Datum for all sizes: the stator's rear face, z = 0, rearwards positive; x points to the lead exit.
- Job: close the rear of a 35 mm square hollow-shaft stepper and hold its rear bearing true to the stator bore, 22.14 mm. The air gap is 0.07 mm; the rotor ends 1.9 mm inside the stator.
- Bearing 19 × 5 mm, z = 0.1 to 5.1. Behind it come a spring washer, 0.45 mm high as fitted, and a 0.3 mm shim, pushing with 18 to 26 N.
- The 10 mm shaft passes out. At assembly this piece guides it until the rotor's 0.3 mm lead-in enters the stator.
- Coils, wires and a board: up to 5.8 mm high and 15.8 mm from the axis at the four sides. Over the soldered joints a 0.2 mm insulating film is glued to the pocket's floor; at +x it ends 14.9 mm from the axis.
- Lead grommet at +x: opening 10 mm wide at the stator, 7.3 mm high, sides sloping 3°.
- Four M3 × 25 screws on a 26 mm square, heads 5.6 × 2.4 mm, seated at z = 5.6.
- Across the bearing: 6 N. Yearly: 20,000.

Most of this shape is room for other things, which suits a die casting in A380. Only the fits are turned, in one chucking: the stator face, a 22.13 mm spigot 1.3 mm long, the 19 mm bearing seat and the shaft hole.

The seat's floor lies at z = 5.85: the bearing ends at 5.1, and the fitted washer and the shim take 0.75 mm. The shaft hole is 10.5 mm, so the shaft can stray 0.25 mm there, less than the rotor's 0.3 mm lead-in. The hole is too short to keep the shaft square: by tilting, the rotor could stray about 1.7 mm at the stator's mouth, 22 mm further forward, before the bearing, which sits on the shaft ahead of it, touches the stator bore. The assembly fixture must therefore centre the shaft's front end within 0.25 mm too; the rotor, between the two, then strays no more than that.

The pocket is 6.8 mm deep. Its four sides lie 16.2 mm from the axis, to clear the wires, and leave walls of 1.3 mm. Beside the screws it steps inwards to keep metal there.

Counterbores 4 mm deep seat the screw heads at z = 5.6 and sink them 1.6 mm. Where they reach into the pocket, bosses of 4.1 mm radius surround them. The grommet's opening runs out to the stator face, so the die forms it without a slide.

CAD program (build123d, mm):

```python
"""Rear cap. z = 0 is the face on the stack."""

import math
from build123d import *

FRAME = 35
CORNER_R = 3
HOLE_PITCH = 26  # NEMA 14 mounting holes
FRONT_LEN = 8
REAR_LEN = 9.6
SHEET = 0.5
STATOR_SHEETS = 32
STACK_LEN = STATOR_SHEETS * SHEET  # within half a sheet; that is taken up at the motor's front end, not here
REAR_AT = FRONT_LEN + STACK_LEN
LEAD_IN, EDGE = 0.3, 0.2  # chamfers where pieces enter each other; broken edges
ROTOR_D = 22
AIR_GAP = 0.07  # 0.01 is left in a hot motor when every play and run-out lies one way
BORE_D = ROTOR_D + 2 * AIR_GAP  # honed to H6 in the stack
TIE_HOLE = 3.4
CORE_SHEETS = 10
CORE_LEN = CORE_SHEETS * SHEET
MAGNET_LEN = 2
ROTOR_LEN = 2 * CORE_LEN + MAGNET_LEN
ROTOR_SHIFT = 0.1  # to the rear, since the scatter of stack and cores all shows at the front: 0.8 is free to the front spigot, 0.6 to the rear one
ROTOR_AT = FRONT_LEN + (STACK_LEN - ROTOR_LEN) / 2 + ROTOR_SHIFT
SPACER_LEN = 2
SEAT_END = ROTOR_AT + ROTOR_LEN  # the rear core is pressed flush with this shoulder
BEARING_D, BEARING_W = 19, 5
REAR_BEARING_AT = SEAT_END + SPACER_LEN
END_FLOAT = 0.2  # a push of over 18 N moves the rotor back by this much at most; the washer is then flat, 0.4 before the rotor would meet the spigot
WAVE_T = 0.25
WAVE_H = WAVE_T + END_FLOAT
SHIM_T = 0.3
OUTER_DRAFT, INNER_DRAFT = 1.5, 3  # die casting
STOCK = 0.4  # left on the castings for turning
CAST_R = 0.8
POCKET_FLAT, POCKET_R = 15.9, 1.5  # from the axis to the pocket's slanting sides beside the screws, at the stack; radius of its upright corners
HUB_D = 22.6  # bearing hub at its tip, as cast
HUB_RELIEF = 0.1  # the hub's shoulder stands off the stator's teeth
SPIGOT_D, SPIGOT_LEN = BORE_D - 0.01, 1.3  # centres the cap in the stator's bore, on the full thickness of two sheets
SEAT_CORE_D = 18.3  # bearing seat at its mouth, as cast
REAR_POCKET = 6.8
REAR_FLAT, BAY_END = 16.2, 9.5  # the pocket is wider at the four sides, for the crossovers and the board, and ends in bays beside the screws
REAR_SEAT = REAR_BEARING_AT + BEARING_W + WAVE_H + SHIM_T - REAR_AT
REAR_HOLE = 10.5  # keeps the shaft's rear end within the rotor's lead-in as the rotor enters the stator
REAR_EDGE_R = 0.3
COUNTERBORE_D, COUNTERBORE_DEEP, COUNTERBORE_DRAFT = 5.9, 4, 4
BOSS_R, BOSS_AT = 4.1, 5.25  # round each counterbore, from this depth of the pocket on, with a cone below it
NOTCH_W, NOTCH_DEEP = 10, 7.3  # for the grommet
FILM_FLAT = 14.9  # from the axis to the edge of the insulating film, where the grommet's notch begins


def polar(radius, angle):
    return radius * math.cos(math.radians(angle)), radius * math.sin(math.radians(angle))


def turned(point, angle):
    x, y = point
    c, s = polar(1, angle)
    return x * c - y * s, x * s + y * c


def slope(angle):
    return math.tan(math.radians(angle))


def section(*points):
    """Half a section through the axis, from (radius, z) corners."""
    with BuildSketch(Plane.XZ) as sketch:
        Polygon(*points, align=None)
    return sketch.sketch


def side_faces(part):
    return part.faces().filter_by(Plane.XY, reverse=True)


def rear_pocket_outline():
    diagonal = POCKET_FLAT * math.sqrt(2) - BAY_END
    corner = [(REAR_FLAT, BAY_END), (diagonal, BAY_END), (BAY_END, diagonal), (BAY_END, REAR_FLAT)]
    with BuildSketch() as sketch:
        Polygon(*[turned(point, 90 * k) for k in range(4) for point in corner], align=None)
    return sketch.sketch


def cap_casting(length, pocket, outline):
    """The casting's body with its pocket and hub: z = 0 is the face on the stack, and the cap lies above it."""
    tip = -SPIGOT_LEN - STOCK
    with BuildPart() as casting:
        with BuildSketch(Plane.XY.offset(-STOCK)):
            RectangleRounded(FRAME, FRAME, CORNER_R)
        extrude(amount=length + STOCK, taper=OUTER_DRAFT)
        with BuildPart(mode=Mode.SUBTRACT) as room:
            extrude(Pos(0, 0, -STOCK) * outline, amount=pocket + STOCK)
            draft(side_faces(room), Plane.XY, INNER_DRAFT)
            fillet(room.edges().group_by(Axis.Z)[1], POCKET_R)
        with BuildSketch(Plane.XY.offset(tip)):
            Circle(HUB_D / 2)
        extrude(amount=pocket - tip, taper=-OUTER_DRAFT)
        fillet(casting.edges().filter_by_position(Axis.Z, pocket - 0.01, pocket + 0.01), CAST_R)
    return casting.part


def spigot_cut():
    """What the lathe takes off the stack side of a cap: face, hub shoulder, spigot and the bearing seat's lead-in."""
    out, below, tip = FRAME, -2 * SPIGOT_LEN - STOCK, -SPIGOT_LEN
    between = (HUB_D / 2 + POCKET_FLAT) / 2
    return section((out, 0), (between, 0), (between, HUB_RELIEF), (SPIGOT_D / 2, HUB_RELIEF), (SPIGOT_D / 2, tip + LEAD_IN), (SPIGOT_D / 2 - LEAD_IN, tip),
                   (BEARING_D / 2 + LEAD_IN, tip), (BEARING_D / 2, tip + LEAD_IN), (0, tip + LEAD_IN), (0, below), (out, below))


def notch():
    """The way out for the leads, which the grommet fills."""
    with BuildPart() as room:
        with BuildSketch(Plane.XY.offset(-STOCK)):
            with Locations((FILM_FLAT, 0)):
                Rectangle(FRAME / 2 + 2 - FILM_FLAT, NOTCH_W, align=(Align.MIN, Align.CENTER))
        extrude(amount=NOTCH_DEEP + STOCK, taper=INNER_DRAFT)
    return room.part


def screw_boss():
    """The metal round one counterbore, where that reaches into the pocket."""
    foot = BOSS_R + (REAR_POCKET - BOSS_AT) * slope(INNER_DRAFT)
    with BuildPart() as boss:
        with BuildSketch(Plane.XZ) as profile:
            Polygon((0, BOSS_AT - BOSS_R), (BOSS_R, BOSS_AT), (foot, REAR_POCKET), (foot + 2 * CAST_R, REAR_POCKET), (foot + 2 * CAST_R, REAR_POCKET + EDGE), (0, REAR_POCKET + EDGE), align=None)
            fillet([v for v in profile.vertices() if abs(v.X - foot) < 0.01], CAST_R)
        revolve(axis=Axis.Z)
    return boss.part


def rear_cap_casting():
    tip, floor = -SPIGOT_LEN - STOCK, REAR_SEAT - STOCK
    with BuildPart() as bosses:
        with GridLocations(HOLE_PITCH, HOLE_PITCH, 2, 2):
            add(screw_boss())
        extrude(rear_pocket_outline(), amount=REAR_LEN, mode=Mode.INTERSECT)
    with BuildPart() as casting:
        add(cap_casting(REAR_LEN, REAR_POCKET, rear_pocket_outline()))
        fillet(casting.faces().sort_by(Axis.Z)[-1].edges(), REAR_EDGE_R)
        with BuildSketch(Plane.XY.offset(tip)):
            Circle(SEAT_CORE_D / 2)
        extrude(amount=floor - tip, taper=INNER_DRAFT, mode=Mode.SUBTRACT)
        fillet(casting.edges().filter_by_position(Axis.Z, floor - 0.01, floor + 0.01), CAST_R)
        with BuildSketch(Plane.XY.offset(floor)):
            Circle(REAR_HOLE / 2 - STOCK)
        extrude(amount=REAR_LEN - floor, taper=INNER_DRAFT, mode=Mode.SUBTRACT)
        add(bosses.part)
        add(notch(), mode=Mode.SUBTRACT)
        with BuildSketch(Plane.XY.offset(REAR_LEN - COUNTERBORE_DEEP)):
            with GridLocations(HOLE_PITCH, HOLE_PITCH, 2, 2):
                Circle(COUNTERBORE_D / 2)
        extrude(amount=COUNTERBORE_DEEP, taper=-COUNTERBORE_DRAFT, mode=Mode.SUBTRACT)
    return casting.part


with BuildPart() as cap:
    add(rear_cap_casting())
    revolve(spigot_cut(), Axis.Z, mode=Mode.SUBTRACT)
    revolve(section((0, -SPIGOT_LEN), (BEARING_D / 2, -SPIGOT_LEN), (BEARING_D / 2, REAR_SEAT), (REAR_HOLE / 2 + LEAD_IN, REAR_SEAT), (REAR_HOLE / 2, REAR_SEAT + LEAD_IN),
                    (REAR_HOLE / 2, REAR_LEN), (0, REAR_LEN)), Axis.Z, mode=Mode.SUBTRACT)
    with Locations((0, 0, REAR_LEN)):
        with GridLocations(HOLE_PITCH, HOLE_PITCH, 2, 2):
            Hole(TIE_HOLE / 2)

result = cap.part
```
